This is the top end of an ornamental strut beside the forearm of a demonstration hand. It closes the strut's barrel and finishes it with a point. Ten are needed a year.

Datum: the centre of the barrel's upper face.

- The barrel is acetal, 19 mm across at this face with a 0.5 mm chamfer. Its bore is 6.0 mm and is free for 34 mm down.
- A cross piece passes above: keep within 14 mm of the face.
- Keep within 10 mm of the strut's axis; the column's neck stands beside it.
- It must stay in the barrel without a visible fastener.
- Load: a visitor's sideways push of 4 N at the top.
- It should look gold, indoors, under close view.

Everything here is round about one axis and the colour asked for is gold, so I turn it from free-cutting brass, C360, which has the colour by itself.

A peg of 6.06 mm presses into the 6.0 mm bore; the acetal gives way by the difference and holds it with no screw in sight. The peg is 8 mm long, with a 0.5 mm chamfer to start it. The push of 4 N at 14 mm bends it by 56 N·mm, which is under 3 MPa in a 6 mm section.

Above it a collar of 14 mm, 2.5 mm high, sits on the barrel's face. It covers the mouth of the bore and leaves a step of 2 mm inside the face's chamfer. From there the cone narrows from 11.6 to 6.4 mm and ends in a flat with a 1 mm bevel, so the tip isn't sharp. The top lies 14 mm over the face, under the cross piece.

CAD program (build123d, mm):

```python
"""Strut cone. Its top is at z = 0; the barrel's upper face, the brief's datum, is at z = -14."""

from build123d import *

PRESS_FIT = 0.06
CONE_TIP_R, CONE_R, CONE_H, CONE_COLLAR_R, CONE_LENGTH = 3.2, 5.8, 11.5, 7, 14
STRUT_D = 6
CONE_PEG = 8
SEAT_R = (STRUT_D + PRESS_FIT) / 2
CONE_PROFILE = ((0, 0), (CONE_TIP_R - 1, 0), (CONE_TIP_R, -1), (CONE_R, -CONE_H), (CONE_COLLAR_R - 0.4, -CONE_H), (CONE_COLLAR_R, -CONE_H - 0.4), (CONE_COLLAR_R, -CONE_LENGTH),
                (SEAT_R, -CONE_LENGTH), (SEAT_R, 0.5 - CONE_LENGTH - CONE_PEG), (SEAT_R - 0.5, -CONE_LENGTH - CONE_PEG), (0, -CONE_LENGTH - CONE_PEG))

with BuildPart() as part:
    with BuildSketch(Plane.XZ):
        Polygon(*CONE_PROFILE, align=None)
    revolve(axis=Axis.Z)

result = part.part
```
